Each of the two outer sides of a robot's forked upper arm has a flat face that must be closed against flour dust and splashes (IP54), over a belt drive on one side and harness plugs on the other, so 800 covers are needed a year. The face is bounded by 63 mm radii about the elbow axis and about a second centre 152 mm below it, and has M4 threads 58.5 mm from these centres: at 20° and 160° round the upper one, and to the left, to the right and below at the lower one. The tallest parts inside are shaft ends with 20 mm washers, which turn 15.5 mm above the face, on the elbow axis and 162 mm below it; the seal is 0.8 mm thick when squeezed, and the only other load is a knock or a hand.

Face and screws are symmetrical about the line through both centres, so one cover fits both sides, and one pattern serves all 800. I cast it in sand from A356, over a core, and mill only the rim and the screw seats.

The rim follows the face with the same 63 mm radius. From there the sides rise nearly square, then roll over into a flat top of 44 mm radius, which gives the sand its draft.

The cover is 21.2 mm high with a 4 mm wall. On its seal, the inside lies 18 mm above the arm's face and clears the turning shaft ends by 2.5 mm, which leaves room for the scatter of an unmilled inner face. Five bosses take the screws in 10 mm counterbores, with 4.7 mm of metal under each head. The counterbores reach 63.5 mm from the centres, so they break out through the sides and leave sharp edges there. As a hand meets these, I have them broken by 0.3 mm with a scraper after milling; the program notes this and draws them square.

The part in build123d (millimetres):

```python
"""Arm cover, drawn in place: the elbow axis is the Y axis, the second centre lies below it along Z, and the arm's face is at y = 86."""

import math
from dataclasses import dataclass
from functools import cache
from types import SimpleNamespace as Sizes
from build123d import *

def polar(radius, angle, centre=(0, 0)):
    return (centre[0] + radius * math.cos(math.radians(angle)), centre[1] + radius * math.sin(math.radians(angle)))


def bolt_circle(d, count, start=0, centre=(0, 0)):
    return [polar(d / 2, start + 360 * k / count, centre) for k in range(count)]


DRAFT = 2
COVER_WALL = 4
LEAD = 0.5
SEAM = 0.8
PITCH = {3: 0.5, 4: 0.7, 5: 0.8, 6: 1, 8: 1.25, 10: 1, 16: 1.5}
CLEAR = {3: 3.4, 4: 4.5, 5: 5.5, 6: 6.6, 8: 9}
FORK = Sizes(gap=64, floor=72, seam=86, face=108, r=63, flat_r=44, length=152, flat_length=138, lean=7, crown=3, sag=10, crotch=322,
             recess=52, screw_r=58.5, belt=88.5, plate=6, trunnion_holes=bolt_circle(79, 6), origin=polar(39.5, -90))
FORK_SCREWS = [polar(FORK.screw_r, 20), polar(FORK.screw_r, 160), *[polar(FORK.screw_r, a, (0, -FORK.length)) for a in (180, 270, 0)]]
ADD = Mode.ADD
CUT = Mode.SUBTRACT
AXES = {"X": Vector(1, 0, 0), "Y": Vector(0, 1, 0), "Z": Vector(0, 0, 1)}


def level(axis, at):
    """The sketch plane across an axis. Its coordinates are (y, z), (x, z) or (x, y)."""
    return {"X": Plane.YZ.offset(at), "Y": Plane.XZ.offset(-at), "Z": Plane.XY.offset(at)}[axis]


def sign(way):
    return -1 if way[0] == "-" else 1


def seat(way, at, centre=(0, 0), turn=0):
    """A place on a face that looks along way, with z out of that face."""
    plane = level(way[1], at)
    return Plane(plane.from_local_coords(centre), plane.x_dir, AXES[way[1]] * sign(way)).location * Rot(0, 0, turn)


def hull(circles, grow=0):
    """The taut outline round circles (u, v, radius), which are listed anticlockwise."""
    rounds = [(Vector(u, v), r + grow) for u, v, r in circles]
    pairs = list(zip(rounds, rounds[1:] + rounds[:1]))
    leave = [math.atan2((b - a).Y, (b - a).X) - math.acos((r - s) / (b - a).length) for (a, r), (b, s) in pairs]
    edges = []
    for k, ((a, r), (b, s)) in enumerate(pairs):
        sweep = (leave[k] - leave[k - 1]) % math.tau
        rays = [Vector(math.cos(t), math.sin(t)) for t in (leave[k] - sweep, leave[k] - sweep / 2, leave[k])]
        edges += [Edge.make_three_point_arc(*(a + ray * r for ray in rays)), Edge.make_line(a + rays[2] * r, b + rays[2] * s)]
    return Face(Wire(edges))


def outline(corners):
    """A polygon through corners (u, v) or (u, v, radius)."""
    points, runs = [Vector(*c[:2]) for c in corners], []
    for k, (corner, p) in enumerate(zip(corners, points)):
        if len(corner) < 3:
            runs.append([p])
            continue
        back, on = (points[k - 1] - p).normalized(), (points[(k + 1) % len(points)] - p).normalized()
        half, r = math.acos(back.dot(on)) / 2, corner[2]
        runs.append([p + back * (r / math.tan(half)), p + (back + on).normalized() * (r / math.sin(half) - r), p + on * (r / math.tan(half))])
    edges = []
    for run, following in zip(runs, runs[1:] + runs[:1]):
        edges += [Edge.make_three_point_arc(*run)] if len(run) == 3 else []
        edges.append(Edge.make_line(run[-1], following[0]))
    return Face(Wire(edges))


def oblong(u0, u1, v0, v1, r=0, grow=0):
    corners = [(u0 - grow, v0 - grow), (u1 + grow, v0 - grow), (u1 + grow, v1 + grow), (u0 - grow, v1 + grow)]
    return outline([(*c, r + grow) if r else c for c in corners])


def lofted(axis, sections, mode=ADD, ruled=False):
    """Lofts through sections (place on the axis, sketch)."""
    add(Solid.make_loft([(level(axis, at) * sketch).outer_wire() for at, sketch in sections], ruled), mode=mode, clean=False)


def boss(axis, centres, d, root, top, mode=ADD, draft=DRAFT):
    """Round cast bosses, d across at the top and wider toward the root."""
    high = abs(top - root)
    cone = Solid.make_cone(d / 2 + high * math.tan(math.radians(draft)), d / 2, high)
    for centre in centres:
        add(seat(("+" if top > root else "-") + axis, root, centre) * cone, mode=mode, clean=False)


def chamfered(profile):
    """The points (radius, z) of a turned profile whose corners are (diameter, z) or (diameter, z, chamfer)."""
    corners, points = [Vector(c[0] / 2, c[1]) for c in profile], []
    for k, (corner, p) in enumerate(zip(profile, corners)):
        beside = (corners[k - 1], corners[(k + 1) % len(corners)])
        points += [p + (q - p).normalized() * corner[2] for q in beside] if len(corner) > 2 else [p]
    return [(p.X, p.Y) for p in points]


def spun(profile):
    return Solid.revolve(Plane.XZ * outline(chamfered(profile)), 360, Axis.Z)


@dataclass
class Pocket:
    """A milled floor that looks along way, cut from deep above it. A face that is cast with stock on it says so; a fit has finished walls and a lead-in."""
    name: str
    way: str
    floor: float
    sketch: Face
    deep: float = 6
    stock: bool = False
    fit: bool = False

    def tools(self):
        at = lambda high: level(self.way[1], self.floor + sign(self.way) * high)
        room = Solid.extrude(at(0) * self.sketch, AXES[self.way[1]] * sign(self.way) * self.deep)
        if not self.fit:
            return [room]
        wall = self.sketch.outer_wire()
        return [room + Solid.make_loft([at(self.deep - LEAD) * wall, at(self.deep) * wall.offset_2d(LEAD)], True)]


@dataclass
class Bore:
    """Round seats or counterbores from top down to floor. A fit is H7, and has a lead-in."""
    name: str
    way: str
    d: float
    top: float
    floor: float
    centres: tuple = ((0, 0),)
    fit: bool = False

    def tools(self):
        deep = abs(self.top - self.floor)
        mouth = [(self.d, -LEAD), (self.d + 2 * LEAD, 0)] if self.fit else [(self.d, 0)]
        return [seat(self.way, self.top, c) * spun([(0, -deep), (self.d, -deep), *mouth, (0, 0)]) for c in self.centres]


@dataclass
class Holes:
    """Drilled, tapped or reamed holes, good to deep under top."""
    name: str
    way: str
    d: float
    top: float
    deep: float
    centres: list
    kind: str = "drill"

    @property
    def drill(self):
        """The drill's diameter, and how deep it goes at full size."""
        if self.kind == "tap":
            return round(self.d - PITCH[self.d] + 0.01, 1), self.deep + 2 * PITCH[self.d]
        return (self.d - (0.2 if self.d < 13 else 0.5), self.deep + 1) if self.kind == "ream" else (self.d, self.deep)

    def tools(self):
        d, deep = self.drill
        step = [(d, -deep), (d, -self.deep)] if d < self.d else []
        hole = spun([(0, -deep - 0.3 * d), *step, (self.d, -self.deep), (self.d, 0), (0, 0)])
        return [seat(self.way, self.top, c) * hole for c in self.centres]


def faced(name, way, floor, *bounds):
    return Pocket(name, way, floor, oblong(*bounds, grow=40), stock=True)


def machine(cuts):
    for cut in cuts:
        add(cut.tools(), mode=CUT, clean=False)


@dataclass
class Casting:
    """The outside of a casting, and the cores that hollow it."""
    skin: Part
    cores: tuple = ()


def screwed_cover(way, rim, seat_at, top, screw, centres, bounds, wider=0):
    """A cover's machining: its rim is faced, and its screws sit in counterbores."""
    back = ("-" if sign(way) > 0 else "+") + way[1]
    return [faced("rim", back, rim, *bounds), Bore("screw seats", way, 2 * screw + 2 + wider, top + sign(way), seat_at, centres),
            Holes("screws", back, CLEAR[screw], rim, abs(seat_at - rim) + 1, centres)]


def pillow(rim, flat, seam, face, inset=0, mode=ADD):
    """A cover's body: it leaves its rim nearly square, and rolls over into its flat face."""
    steps = [(0, 0), (0.3, 0.08), (0.65, 0.36), (0.9, 0.75), (1, 1)]
    between = lambda t: [tuple(p + (q - p) * t for p, q in zip(a, b)) for a, b in zip(rim, flat)]
    high = face - seam - math.copysign(inset, face)
    lofted("Y", [(seam + high * h, hull(between(t), -inset * (1.1 - 0.6 * t))) for h, t in steps], mode)


@cache
def arm_cover_casting():
    shape = [(0, 0, FORK.r), (0, -FORK.length, FORK.r)], [(0, 0, FORK.flat_r), (0, -FORK.flat_length, FORK.flat_r)], FORK.seam + SEAM, FORK.face
    with BuildPart() as room:
        pillow(*shape, COVER_WALL)
        boss("Y", FORK_SCREWS, 14, FORK.face, FORK.seam, CUT)
    with BuildPart() as cover:
        pillow(*shape)
    return Casting(cover.part, [room.part])


# The edges that the screw seats leave in the sides are broken by 0.3 after milling, as a hand meets them, and are drawn square
ARM_COVER_CUTS = screwed_cover("+Y", FORK.seam + SEAM, FORK.seam + 5.5, FORK.face, 4, FORK_SCREWS, (-FORK.r, FORK.r, -FORK.length - FORK.r, FORK.r))
casting = arm_cover_casting()
cuts = ARM_COVER_CUTS

with BuildPart() as piece:
    add(casting.skin)
    for core in casting.cores:
        add(core, mode=CUT, clean=False)
    machine(cuts)

result = piece.part
```
